Two air cylinders lift the door of a wash cabinet, one at each side. This part passes the push of a piston rod to the door's lifting arm. Sizes count from the rod's axis.

- Rod end: carries a bush 21 mm in diameter between two 49 mm flanges, 9 mm apart.
- The door runs in its own guides, so the joint must float 5 mm every way across the rod.
- Lifting arm: an upright plate 8 mm thick, in line with the axis, its top edge reaching from 51 to 85 mm.
- Load: 1,178 N upward from each rod, at 6 bar.
- On one side an inductive sensor reports the shut door. It looks at this part's edge, 67 mm from the axis; its face lies 22 mm to the side of the axis, and the gap should be 2 mm.
- Damp air with detergent.
- Two in each machine, 80 a year.

A flat plate does the whole job: a round head for the rod and a 40 mm wide tongue that lies on the lifting arm and is welded to it. It is laser-cut from 8 mm stainless 304 and needs no fold or machining.

The hole is 31 mm, the bush's 21 plus 5 mm on every side, so a guide that is slightly out of line doesn't bend the piston rod. When the bush sits fully to one side, its 49 mm flange still covers the far edge of the hole by 4 mm. With 8 mm of plate in a 9 mm space, the joint can slide.

The push bends the tongue where the arm begins, with the float taken up at most 56 mm from the rod: 1,178 × 56 / (40 × 8² / 6) = 155 MPa, against about 210 MPa at yield. At 6 mm it would be 275 MPa, and the tongue would stay bent.

The tongue's edge stands 20 mm from the axis, which leaves the sensor its 2 mm.

The part in build123d (millimetres):

```python
"""Rod plate."""

from build123d import *

X, Y, Z = Vector(1, 0, 0), Vector(0, 1, 0), Vector(0, 0, 1)
CUT = Mode.SUBTRACT
LOW = (Align.CENTER, Align.CENTER, Align.MIN)
DOOR_HALF = 829
CYLINDER_Y = 938
ROD_PLATE_T = 8
ROD_BUSH_D = 21
ROD_FLOAT = 5


def place(at, z=Z, x=None):
    """The location at a point, with its z axis, and its x axis if given, along these ways."""
    return Plane(at, x_dir=x or (Y if abs(z.X) > 0.999 else None if z.X else X), z_dir=z).location


def both(half):
    return (-half, half)


def block(x, y, z, mode=Mode.ADD):
    """A box over a span of each axis."""
    with Locations((sum(x) / 2, sum(y) / 2, sum(z) / 2)):
        Box(*(abs(b - a) for a, b in (x, y, z)), mode=mode)


def boss(d, length, at=(0, 0, 0), way=Z, mode=Mode.ADD):
    with Locations(place(at, way)):
        Cylinder(d / 2, length, align=LOW, mode=mode)


def holes(d, spots, way=Z, reach=70):
    """Holes that reach so far to each side of their spots."""
    with Locations(*[place(spot, way) for spot in spots]):
        Cylinder(d / 2, 2 * reach, mode=CUT)


with BuildPart() as plate:
    block(both(20), (0, CYLINDER_Y - DOOR_HALF - 24), (0, ROD_PLATE_T))
    fillet(plate.edges().filter_by(Axis.Z), 4)
    boss(56, ROD_PLATE_T)
    holes(ROD_BUSH_D + 2 * ROD_FLOAT, [(0, 0)])

result = plate.part
```
